Each of an aircraft's four doors swings on two hinges. You have the fixed half: 8 per aircraft, 800 a year.

Take the hinge axis as datum, with x aft. The door's arm is 6 mm thick, with an eye of 13.5 mm radius round an M8 screw that serves as the pin and has a lock nut. The arm has two heels that must meet a flat face at x -14, one with the door shut and one with it open by 70°. Your part stands on a 4 mm frame plate whose rear face is at x -28. The plate has two 6.6 mm holes, 7 mm above and below the arm's middle, and M6 x 12 screws come through it from the front. The aircraft's outer surface is 29 mm outboard of the axis, and the sheets under it reach in to about 24 mm.

A hand pressing on the open door gives 300 N sideways and 75 N down. A cord takes the shove at full swing. It gets wet.

The part needs a slot, a pin hole and two threads in exact relation, so it is milled from 6061-T6 bar.

The block is 39 x 22 x 28 mm. Its slot is 6.4 mm high for the 6 mm arm, and the floor of the slot is the stop face at x -14. The arm's eye clears that floor by 0.5 mm, so only the heels touch. The slot is open at both sides to let the arm swing.

Behind the floor 14 mm of metal remain. They hold two M6 threads, 10 mm deep; the screws use 8 mm of them after the plate.

Each lug is 10.8 mm thick. At 300 N its section beside the pin sees about 1 MPa, so the height follows from the two screws' spacing, not from strength. The 8.1 mm pin hole leaves the M8 screw free to turn. At 11 mm half width, the block stays well inside the skin.

CAD program (build123d, mm):

```python
"""Hinge clevis."""

from typing import NamedTuple
from build123d import *

PITCH = {3: 0.5, 4: 0.7, 5: 0.8, 6: 1, 8: 1.25, 10: 1.5, 12: 1.75}
DOWN = (0, 0, -1)
AFT = (1, 0, 0)


class Bore(NamedTuple):
    """A drilled hole. With thread, it is tapped that deep, and d is the thread's size."""
    at: tuple
    along: tuple
    d: float
    depth: float
    thread: float = 0

    @property
    def drill(self):
        return round(self.d - PITCH[self.d] + 0.01, 1) if self.thread else self.d


def drill(bores):
    """Cuts holes in the part that is being built."""
    tools = []
    for bore in bores:
        way = Vector(bore.along)
        mouth = Plane(Vector(bore.at) - way, z_dir=way)
        tools.append(Solid.make_cylinder(bore.drill / 2, bore.depth + 1, mouth))
        if bore.thread:
            tools.append(Solid.make_cylinder(bore.d / 2, bore.thread + 1, mouth))
    add(tools, mode=Mode.SUBTRACT)


HINGE_REACH = 28
ARM_T = 6
CLEVIS_FLOOR = 14
CLEVIS_W = 22
CLEVIS_H = 28
CLEVIS_SCREWS = (-7, 7)
CLEVIS_SLOT, CLEVIS_NOSE, ARM_PIN = ARM_T + 0.4, 11, 8.1
CLEVIS_BORES = [Bore((0, 0, CLEVIS_H / 2), DOWN, ARM_PIN, CLEVIS_H + 4), *(Bore((-HINGE_REACH, 0, z), AFT, 6, 12, 10) for z in CLEVIS_SCREWS)]

with BuildPart() as clevis:
    with Locations((-HINGE_REACH, 0)):
        Box(HINGE_REACH + CLEVIS_NOSE, CLEVIS_W, CLEVIS_H, align=(Align.MIN, Align.CENTER, Align.CENTER))
    with Locations((-CLEVIS_FLOOR, 0)):
        Box(40, 40, CLEVIS_SLOT, align=(Align.MIN, Align.CENTER, Align.CENTER), mode=Mode.SUBTRACT)
    drill(CLEVIS_BORES)

result = clevis.part
```
